- Fixed base of a clamp-on front derailleur: grips the seat tube and carries the linkage. 30,000 a year, used in rain and salt.
- Datum: tube axis at the clamp's mid-height; x forward, y inboard, z up.
- Tube: 32 mm. The other clamp half hinges on a vertical 5 mm pin at x 14.2, y −17, with a 6.6 mm tongue at mid-height. Its split face stands at x −4.5 and must not be touched.
- M5 closing bolt along x at y 20, z 0, with 5 kN of pull; its end reaches x −13.5.
- Two pivots along x, on screws with 6 mm journals and M4 threads: y −41.5, z 9.4, thrust face x −1.7; and y −27.3, z −5.3, thrust face x 5.2.
- The second pivot's link has a head reaching 10 mm sideways that swings 33° behind its thrust face.
- The first pivot's link swings through the same 33°. Towards its foot, 23.5 mm below the pivot, it thickens forward to x 0.7 and passes close behind and below the body.
- Two M4 limit screws at x 2.2, parallel to the line through the pivots and 7 mm either side, enter from above outboard. Their 5.8 mm heads, about level with the first pivot, sit on 7 mm long springs. The lower one takes up to 470 N.

The clamp's pull and the stop load call for a strong, light piece, so it is forged in 6061-T6, milled and anodised. The forging has 3° of draft; working faces, slots, holes and clearances are cut afterwards.

The band's wall is 3.4 mm at mid-height, and 3.1 mm where the pocket for the link's head grazes it. A 7 mm slot takes the hinge tongue and leaves two 3.5 mm cheeks. The split face stands at x −6.5, which keeps a 2 mm gap and gives the bolt 7 mm of thread. The seat flares to a 33 mm mouth so that the tube enters freely.

Each pivot hole starts as a 6 mm reamed seat, 4.5 or 2.5 mm deep, that takes the bending off the M4 thread. A 4.2 mm relief behind it clears the thread's run-out. Both are bored from the rear in one set-up.

A pocket gives the link's head room to swing. The limit screws sit in 6.2 mm wells and have 5.5 to 6.5 mm of thread before they break into that pocket.

The model, in FreeCAD:

```python
"""Body."""

import FreeCAD as App
import Part
from FreeCAD import Vector
from math import acos, atan2, cos, degrees, radians, sin, tan


def polar(length, angle):
    return Vector(length * cos(radians(angle)), length * sin(radians(angle)), 0)


DRAFT, STOCK = 3, 1.1  # of the forgings, and on their milled faces
LEAN = tan(radians(DRAFT))
LINK = 23.5  # between a link's centres
REST = 5
SPAN, SLOPE = 20.5, 46  # from the outer to the inner pivots, and the fall of that line
OUTER_PIN = Vector(-39.5, 57.5, 0)
OUTER_PIVOT = OUTER_PIN + polar(LINK, 90 + REST)
INNER_PIVOT = OUTER_PIVOT + polar(SPAN, -SLOPE)
OUTER_SEAT, INNER_SEAT = -1.7, 5.2  # the body's faces under the two links
BUSH_BORE = 6
PIVOT_M = 4
OUTER_SPIGOT, INNER_SPIGOT = 4.5, 2.5  # each journal runs on into a reamed seat, which takes the bending off its thread
RUN_OUT_D = 4.2
RUN_OUT_L = 0.8
PIVOTS = ((OUTER_PIVOT, OUTER_SEAT, OUTER_SPIGOT), (INNER_PIVOT, INNER_SEAT, INNER_SPIGOT))
TUBE_D, BAND_Z, BAND_H, BAND_R, BAND_EDGE, FORGED_BORE_R = 32, 71.5, 14, 19.4, 1.5, 14.6
SPLIT_X, SPLIT_GAP = -5.5, 2
FIXED_FACE = SPLIT_X - SPLIT_GAP / 2
MOUTH_WAY, MOUTH_L, MOUTH_D = 32, 10, 33  # the fixed half's seat runs on under the lug, then flares to this, so that it lays on the tube freely
HINGE = Vector(14.2, -17, 0)
KNUCKLE_R = 6
HINGE_D = 5
HINGE_WAY = 40
FORK_W = 7
SAW_D = 30
SAW_OFF = 8.5
FORK_SAW = HINGE + polar(SAW_OFF, HINGE_WAY)
CLAMP_M = 5
CLAMP_Y = 20
LUG_REAR = -15.3
LUG_TOP = 24.6
FIXED_HALF = [(Vector(FIXED_FACE + STOCK - 2, LUG_TOP - 2, 0), 2), (Vector(LUG_REAR + 3, LUG_TOP - 3, 0), 3),
              (Vector(0, 0, 0), BAND_R), (Vector(-4.6, -21.1, 0), -2), (Vector(2.5, -28, 0), 3),
              (Vector(9, -28.5, 0), 3), (HINGE, KNUCKLE_R), (Vector(0, 0, 0), -FORGED_BORE_R),
              (Vector(FIXED_FACE + STOCK - 2, 15.5, 0), 2)]
BLOCK_OUT, BLOCK_REAR, BLOCK_FRONT, BLOCK_FLARE, FACED_TO = -47.5, -3.3, 7.7, 16, -22.5
BLOCK_FRONT_EDGE, BLOCK_REAR_EDGE = 4, 2.8
BLOCK_TOP = [(BLOCK_OUT + 15 * LEAN, 15, 7), (-30.5, 15, 6), (-19.2, 3.5), (-19.2, 0)]
BLOCK_BOTTOM = [(BLOCK_OUT + 2.6 * LEAN, -2.6, 4.5), (-34.5, -12.3, 6), (-20.7, -12.3, 5), (-20, 0)]
STEP_X, STEP_Z = -0.3, -4  # the rear face steps back where the outer link's foot swings past
POCKET_GAP, POCKET_Y, POCKET_R = 7, -19.1, 5.2  # room for the inner link's head
LIMIT_X, LIMIT_OFF, LIMIT_SUNK = 2.2, 7, (0, 1)
WELL_D = 6.2
LIMIT_M = 4
LIMIT_L = 16
LOCK_FITTED = 7


def blended(runs):
    """The wire along straight runs (from, to), with a tangent arc wherever two don't meet."""
    edges = []
    for (a, b), (c, d) in zip(runs, runs[1:] + runs[:1]):
        edges.append(Part.LineSegment(a, b).toShape())
        chord = c - b
        if chord.Length > 1e-6:
            into, onward = (b - a).normalize(), (d - c).normalize()
            bulge = (into - onward) * (chord.Length ** 2 / (4 * (chord.Length + into.dot(chord))))
            edges.append(Part.Arc(b, (b + c) * 0.5 + bulge, c).toShape())
    return Part.Wire(edges)


def outline(corners, x):
    """A face across the X axis at x, from corners (y, z) or (y, z, radius)."""
    points, ends = [Vector(x, c[0], c[1]) for c in corners], []
    for before, point, after, corner in zip(points[-1:] + points, points, points[1:] + points[:1], corners):
        into, onward = (point - before).normalize(), (after - point).normalize()
        back = sum(corner[2:]) * tan(into.getAngle(onward) / 2)
        ends += [point - into * back, point + onward * back]
    return Part.Face(blended(list(zip(ends[1::2], ends[2::2] + ends[:1]))))


def belt(*circles):
    """The wire of a belt that runs anticlockwise round circles (centre, radius); a negative radius is a hollow."""
    runs = []
    for (a, ra), (b, rb) in zip(circles, circles[1:] + circles[:1]):
        step = b - a
        out = polar(1, degrees(atan2(step.y, step.x) - acos((ra - rb) / step.Length)))
        runs.append((a + out * ra, b + out * rb))
    return blended(runs)


def drafted(circles, depth, edge):
    """A forging's belt outline, drafted from its parting plane down and up by depth, with rounded edges."""
    end = belt(*[(centre, radius - depth * LEAN) for centre, radius in circles])
    half = Part.makeLoft([belt(*circles), end.translated(Vector(0, 0, depth))], True, True)
    top = max(half.Faces, key=lambda f: f.CenterOfMass.z)
    half = half.makeFillet(edge, top.Edges)
    return half.fuse(half.mirror(Vector(0, 0, 0), Vector(0, 0, 1)))


def on_body(place, x):
    return Vector(x, place.x, place.y - BAND_Z)


def limit_seat(high):
    """Under the head of the low (0) or high (1) limit screw: the centre, and the direction out along it."""
    out = polar(1, 180 - SLOPE)
    place = OUTER_PIVOT + polar(LIMIT_OFF, 90 - SLOPE + 180 * high) - out * LIMIT_SUNK[high]
    return on_body(place, LIMIT_X), Vector(0, out.x, out.y)


def pocket_corners():
    wall = INNER_PIVOT - polar(POCKET_GAP, -SLOPE) - Vector(0, BAND_Z, 0)
    start = wall - polar(18, 90 - SLOPE)
    corner = wall + polar((POCKET_Y - wall.x) / sin(radians(SLOPE)), 90 - SLOPE)
    return [(start.x, start.y), (corner.x, corner.y, POCKET_R), (POCKET_Y, start.y)]


def block_half(profile, up):
    front = Vector(BLOCK_FRONT, BLOCK_OUT, 0), polar(1, -BLOCK_FLARE) + Vector(0, 0, up * LEAN)
    rear = Vector(BLOCK_REAR, 0, 0), Vector(-1, 0, up * LEAN)
    half = outline([(BLOCK_OUT, 0), *profile], -20).extrude(Vector(40, 0, 0))
    for (origin, normal), radius in ((front, BLOCK_FRONT_EDGE), (rear, BLOCK_REAR_EDGE)):
        half = half.cut(Part.makeCylinder(150, 100, origin, normal))
        edges = [
            e for e in half.Edges
            if all(abs((v.Point - origin).dot(normal)) < 1e-4 for v in e.Vertexes)
            and abs(e.CenterOfMass.z) > 0.01 and e.CenterOfMass.y < -19.5
        ]
        half = half.makeFillet(radius, edges)
    return half


def counterbore(seat, out, d, bore_d, bore_depth, depth):
    """A cutter for a counterbored hole down from the seat, which also clears the way above it."""
    bore = Part.makeCylinder(bore_d / 2, bore_depth + depth, seat - out * bore_depth, out)
    return Part.makeCylinder(d / 2, depth, seat, out * -1).fuse(bore)


def body_forging():
    return (
        drafted(FIXED_HALF, BAND_H / 2, BAND_EDGE)
        .fuse(block_half(BLOCK_TOP, 1))
        .fuse(block_half(BLOCK_BOTTOM, -1))
        .removeSplitter()
    )


body = body_forging()
# seat for a 32 mm tube
tube = Part.Face(belt((Vector(0, 0, 0), TUBE_D / 2), (polar(MOUTH_L, MOUTH_WAY), MOUTH_D / 2)))
body = body.cut(tube.translated(Vector(0, 0, -BAND_H)).extrude(Vector(0, 0, 2 * BAND_H)))
# face of the split
body = body.cut(Part.makeBox(5, 40, 2 * BAND_H, Vector(FIXED_FACE, 0, -BAND_H)))
body = body.cut(Part.makeCylinder(SAW_D / 2, FORK_W, FORK_SAW - Vector(0, 0, FORK_W / 2)))
body = body.cut(Part.makeCylinder(HINGE_D / 2, 2 * BAND_H, HINGE - Vector(0, 0, BAND_H)))
body = body.cut(Part.makeCylinder(CLAMP_M / 2, 60, Vector(-30, CLAMP_Y, 0), Vector(1, 0, 0)))
body = body.cut(Part.makeBox(5, 30, 40, Vector(OUTER_SEAT - 5, FACED_TO - 30, -20)))
body = body.cut(Part.makeBox(5, 30, 15, Vector(STEP_X - 5, FACED_TO - 30, STEP_Z - 15)))
body = body.cut(outline(pocket_corners(), INNER_SEAT).extrude(Vector(-15, 0, 0)))
for place, seat, spigot in PIVOTS:
    centre, out = on_body(place, seat), Vector(-1, 0, 0)
    body = body.cut(counterbore(centre, out, PIVOT_M, BUSH_BORE, spigot, 13))
    body = body.cut(Part.makeCylinder(RUN_OUT_D / 2, spigot + RUN_OUT_L, centre, out * -1))
for high in (0, 1):
    centre, out = limit_seat(high)
    body = body.cut(counterbore(centre, out, LIMIT_M, WELL_D, LOCK_FITTED, LIMIT_L - 1))

result = body.removeSplitter()
Part.show(result)
```
